- Sliding door leaf for the front of a wet stone-cutting machine; the operator watches the cut through it. 30 a year.
- Datum: closing edge (x = 0), front face (y = 0, back is plus), floor.
- Sill top at 275 mm. Two rail sliders stand on it up to 300 mm, at y = 4 to 40.
- A 40 mm square bar on the sliders, from 300 to 340 mm high, carries the leaf from behind. A 40 mm post rises from the bar at x = 855.
- The fixed panel behind starts at x = 1,575 with the door shut, at y = 68. Overlap it by at least 300 mm. Guard height is 1,980 mm.
- Panes lap their openings by 40 mm and are held from behind on M6 studs.
- Handle: two M6 screws at x = 60, heights 1,307 and 1,343 mm.
- Load: 500 N from someone leaning on it.

The leaf is wet inside and handled outside, so it is brushed stainless 304, 2 mm thick, cut by laser and folded.

It is 2,000 mm wide, which overlaps the fixed panel by 425 mm, and runs from 280 to 1,980 mm high. Top and sides fold back 45 mm for stiffness and still pass 23 mm in front of the fixed panel.

There is no lower flange, because the sliders stand there. The front sheet hangs down past them to 5 mm above the sill and keeps splash from flying out at the operator. It doesn't shield the rail, which lies behind it on the wet side and so has to be stainless. The side flanges start at 300 mm.

Two windows, 660 and 655 mm wide, reach up to 1,820 mm; their lower edges follow one arc. The 130 mm between them holds two 40 mm laps and the 40 mm post, with 5 mm to spare on each side. Twenty-four 6 mm holes take the studs, 20 mm outside the openings.

The model, in CadQuery:

```python
"""Right door."""

import math
import cadquery as cq

CLEARANCE = {4: 4.5, 5: 5.5, 6: 6.6, 8: 9, 10: 11, 12: 13.5, 16: 17.5}
GUARD_TOP = 1980
PANEL_T = 2
DOOR_W, DOOR_D, DOOR_Z0 = 2000, 45, 280
DOOR_WINDOWS, WINDOW_TOP, WINDOW_LOW, WINDOW_R = ((130, 790), (920, 1575)), 1820, 798, 5700
DOOR_BAR_Z = 300
HANDLE_AT = (60, 1325)
STUD_D = 6


def span(middle, size):
    return middle - size / 2, middle + size / 2


def bend_radius(t):
    return t if t < 3 else 1.5 * t


def block(x, y, z):
    """A box between the given limits."""
    return cq.Workplane("XY", origin=(x[0], y[0], z[0])).box(
        x[1] - x[0], y[1] - y[0], z[1] - z[0], centered=False
    )


def tray(width, z0, z1, depth, t, open_below):
    """A panel with its top and side edges folded back, with relieved corners. open_below: no lower flange, and the side flanges start so much higher."""
    inner_r = bend_radius(t)
    outer_r = inner_r + t
    relief = outer_r + 0.5

    x = (relief, width - relief)
    top_bend = "|X and <Y and >Z"
    upright = (
        block(x, (0, depth), (z0, z1)).edges(top_bend).fillet(outer_r)
        .cut(block(x, (t, depth), (z0, z1 - t)).edges(top_bend).fillet(inner_r))
    )

    z = (z0 + open_below, z1 - relief)
    side_bends = "|Z and <Y"
    crosswise = (
        block((0, width), (0, depth), z).edges(side_bends).fillet(outer_r)
        .cut(block((t, width - t), (t, depth), z).edges(side_bends).fillet(inner_r))
    )
    return upright.union(crosswise)


def door_window(u):
    """Square above; the lower edge follows one arc across the door."""
    low = lambda x: (x, WINDOW_LOW + WINDOW_R - math.sqrt(WINDOW_R ** 2 - x ** 2))
    return (
        cq.Workplane("XZ")
        .moveTo(u[0], WINDOW_TOP)
        .lineTo(*low(u[0]))
        .threePointArc(low(sum(u) / 2), low(u[1]))
        .lineTo(u[1], WINDOW_TOP)
        .close()
        .extrude(-PANEL_T)
        .edges("|Y")
        .fillet(8)
    )


def holes(points, d):
    return cq.Workplane("XZ").pushPoints(points).circle(d / 2).extrude(-PANEL_T)


# Evenly spaced round an opening, from the middle of its top, 20 outside its edge
STUD_POINTS = {
    "Inner": [(460, 1840), (745, 1840), (810, 1608), (810, 1322), (810, 1037), (718, 823),
              (435, 795), (150, 780), (110, 1037), (110, 1322), (110, 1608), (175, 1840)],
    "Outer": [(1247, 1840), (1513, 1840), (1595, 1644), (1595, 1379), (1595, 1113), (1438, 962),
              (1179, 901), (918, 856), (900, 1113), (900, 1379), (900, 1644), (982, 1840)],
}

handle_holes = [(HANDLE_AT[0], z) for z in span(HANDLE_AT[1], 36)]

leaf = (
    tray(DOOR_W, DOOR_Z0, GUARD_TOP, DOOR_D, PANEL_T, DOOR_BAR_Z - DOOR_Z0)
    .cut(door_window(DOOR_WINDOWS[0]))
    .cut(holes(STUD_POINTS["Inner"], STUD_D))
    .cut(door_window(DOOR_WINDOWS[1]))
    .cut(holes(STUD_POINTS["Outer"], STUD_D))
    .cut(holes(handle_holes, CLEARANCE[6]))
)

result = leaf
```
